- Job: support the front of a survey drone's battery tray and stop the two packs sliding forward.
- Datum: x aft from the nose, y right of the centre plane, z up from the ground.
- Tray: underside at z 188; two M3 screws at x 196, y ±50.
- Packs: 3.9 kg together, front faces at x 172.5, undersides at z 194, outer sides at y ±76.5.
- Hull: a two-piece plastic shell joined at y 0. At x 196 its inside is about 180 mm wide, with the belly at z 134. No fastener may show outside.
- Load: at 3 g, about 57 N down on this end of the tray, or 115 N forward from the packs.
- Surroundings: dry, inside the hull, up to 40 °C outside.
- Quantity: 100 a year.

The tray needs a cross frame and the packs need two stops, all following a curved hull. Sintered PA12 makes them one piece without a mould.

- **Frame:** a 2 mm web stands at x 196 under the tray. A 76 x 34 mm oval window lightens it. A 12 mm wide foot, 1.2 mm thick, spreads the bond along the belly and crosses the hull's seam.
- **Tray posts:** 8 mm posts hold M3 inserts in 4 mm holes 9 mm deep, which leaves 2 mm of wall.
- **Stops:** their faces lie at x 171.5, 1 mm ahead of the packs. They start at y 66, so each overlaps its pack by 10.5 mm, and run out to the hull. Each takes about 57 N on a 2.4 mm wall, backed by two 2 mm gussets that lead the push out to the hull's side, where a band adds bonding area.

It is printed upright and left bare, as nobody sees it.

The part in FreeCAD (millimetres):

```python
"""Front cradle."""

import math

import FreeCAD as App
import Part
from FreeCAD import Vector

HULL_WALL = 1.2
RIB = 1.2
END_RIB = 2
GLUE = 0.15
DRAFT = math.tan(math.radians(1.5))  # of the hull's halves, which part on the centre plane
HULL = ((0, 9, 213, 231, 2), (15, 22, 202, 251, 2), (50, 45, 182, 281, 2.1), (110, 69, 156, 310, 2.2), (200, 92, 132, 338, 2.4), (320, 106, 120, 355, 2.5), (450, 108, 119, 357, 2.55),
        (600, 100, 125, 346, 2.65), (750, 85, 138, 321, 2.7), (900, 66, 158, 296, 2.7), (1000, 55, 170, 292, 2.7), (1100, 48, 181, 302, 2.7), (1200, 44, 190, 311, 2.8), (1280, 40, 198, 306, 2.6), (1355, 35, 205, 275, 2))
TRAY_Z = 188
TRAY_FRAMES = (196, 345)
TRAY_SCREW_Y = 50
PACK_STOP = (66, 196, 222, 2.4)
BATTERY = (195, 76, 65)
BATTERY_X = 270
SIDES = (-1, 1)


def slab(x0, x1, y0, y1, z0, z1):
    return Part.makeBox(x1 - x0, y1 - y0, z1 - z0, Vector(x0, y0, z0))


def row_at(rows, x):
    """The sizes at x, on curves that pass through the rows and never overshoot them."""
    run = lambda v: math.sqrt(v - rows[0][0] + 3)
    steps = [run(b[0]) - run(a[0]) for a, b in zip(rows, rows[1:])]
    rates = [[(v - u) / h for u, v in zip(a[1:], b[1:])] for a, b, h in zip(rows, rows[1:], steps)]
    slopes = [rates[0], *([2 * p * q / (p + q) if p * q > 0 else 0 for p, q in zip(a, b)] for a, b in zip(rates, rates[1:])), rates[-1]]
    k = min(max(sum(r[0] <= x for r in rows) - 1, 0), len(steps) - 1)
    h, t = steps[k], (run(x) - run(rows[k][0])) / steps[k]
    return [(1 + 2 * t) * (1 - t) ** 2 * a + t * (1 - t) ** 2 * h * p + t * t * (3 - 2 * t) * b + t * t * (t - 1) * h * q
            for a, b, p, q in zip(rows[k][1:], rows[k + 1][1:], slopes[k], slopes[k + 1])]


def sizes_at(x, inset):
    """Half width, underside, top, fullness and widest line of the section at x, inset from its outside."""
    here, ahead = row_at(HULL, x), row_at(HULL, x + 1)
    half, low, high = (here[i] + way * inset * math.hypot(1, ahead[i] - here[i]) for i, way in enumerate((-1, 1, -1)))
    squarer = inset / (half + (high - low) / 2) * 2 * (1 - 2 ** (1 / here[3] - 0.5)) / math.log(2)  # keeps a formed wall even round the corners
    return half, low, high, 1 / (1 / here[3] - squarer), (low + high) / 2


def girth(x, inset, count=24):
    """Points round the section at x, from the right side over the top and back to the first."""
    half, low, high, n, mid = sizes_at(x, inset)
    points = []
    for k in range(count + 1):
        c, s = math.cos(2 * math.pi * k / count), math.sin(2 * math.pi * k / count)
        r = (abs(c) ** n + abs(s) ** n) ** (-1 / n)
        lean = DRAFT * half * r * abs(c)
        points.append(Vector(x, half * r * c, mid + ((high - mid if s > 0 else mid - low) - lean) * r * s))
    return points


def spline(points):
    """A cubic through the points at whole parameters, upright at both ends."""
    first = points[0] + Vector(0, 0, (points[1].z - points[0].z) / 3)
    last = points[-1] - Vector(0, 0, (points[-1].z - points[-2].z) / 3)
    # the inner poles solve a tridiagonal system
    sums = [p * 6 for p in points[1:-1]]
    sums[0] = sums[0] - first * 1.5
    sums[-1] = sums[-1] - last * 1.5
    weights = [3.5] + [4.0] * (len(sums) - 2) + [3.5]
    for k in range(1, len(sums)):
        sums[k] = sums[k] - sums[k - 1] * (1 / weights[k - 1])
        weights[k] -= 1 / weights[k - 1]
    inner = [sums[-1] * (1 / weights[-1])]
    for k in reversed(range(len(sums) - 1)):
        inner = [(sums[k] - inner[0]) * (1 / weights[k]), *inner]

    curve = Part.BSplineCurve()
    curve.buildFromPolesMultsKnots(
        [points[0], first, *inner, last, points[-1]],
        [4] + [1] * (len(points) - 2) + [4],
        [float(k) for k in range(len(points))],
        False,
        3,
    )
    return curve.toShape()


def section(x, inset):
    points = girth(x, inset)
    return Part.Wire([spline(points[:13]), spline(points[12:])])


def stations(x0, x1, count=7):
    """The sections crowd toward the nose."""
    a, b = math.sqrt(x0 + 3), math.sqrt(x1 + 3)
    return [(a + (b - a) * k / count) ** 2 - 3 for k in range(count + 1)]


def lining(x0, x1, more=0):
    """The inside of the hull from x0 to x1."""
    return Part.makeLoft([section(x, HULL_WALL + GLUE + more) for x in stations(x0, x1)], True, False, False, 8)


def both_sides(tools):
    return [t for tool in tools for t in (tool, tool.mirror(Vector(0, 0, 0), Vector(0, 1, 0)))]


def pack_stops():
    """Gusseted walls at the front corners of the batteries."""
    y, low, high, wall = PACK_STOP
    x = BATTERY_X - BATTERY[0] / 2 - 1
    tools = [slab(x - wall, x, y, 110, low, high)]
    for z in (low, high - END_RIB):
        gusset = Part.makePolygon([Vector(x, y, z), Vector(x - wall, y, z), Vector(x - 34, 110, z), Vector(x, 110, z), Vector(x, y, z)])
        tools.append(Part.Face(gusset).extrude(Vector(0, 0, END_RIB)))
    return both_sides(tools)


def fitting(x0, x1, blocks):
    """What of the blocks lies inside the hull between x0 and x1."""
    piece = blocks[0]
    for block in blocks[1:]:
        piece = piece.fuse(block)
    return piece.common(lining(x0, x1))


def strap(x0, x1, half, z0, z1):
    """A band along the inside of the skin."""
    return slab(x0, x1, -half, half, z0, z1).cut(lining(x0 - 5, x1 + 5, RIB))


def cradle(x, wall):
    """A cross frame under the battery tray, with the posts of its screws."""
    centre = Vector(x - 2, 0, 163)
    oval = Part.Ellipse(centre + Vector(0, 38, 0), centre + Vector(0, 0, 17), centre)
    opening = Part.Face(Part.Wire(oval.toShape())).extrude(Vector(4, 0, 0))
    posts = [Part.makeCylinder(4, 11, Vector(x, s * TRAY_SCREW_Y, TRAY_Z - 11)) for s in SIDES]
    return [slab(x - wall / 2, x + wall / 2, -130, 130, 100, TRAY_Z).cut(opening), *posts]


def tray_holes(x):
    return [Part.makeCylinder(2, 10, Vector(x, s * TRAY_SCREW_Y, TRAY_Z - 9)) for s in SIDES]


x, front = TRAY_FRAMES[0], BATTERY_X - BATTERY[0] / 2 - 8
frame = fitting(130, x + 12, [
    *cradle(x, END_RIB),
    *pack_stops(),
    strap(front, x + 4, 130, TRAY_Z - 14, PACK_STOP[1] + 5),
    strap(x - 6, x + 6, 130, 100, TRAY_Z - 8),
])
for hole in tray_holes(x):
    frame = frame.cut(hole)

result = frame.removeSplitter()
Part.show(result)
```
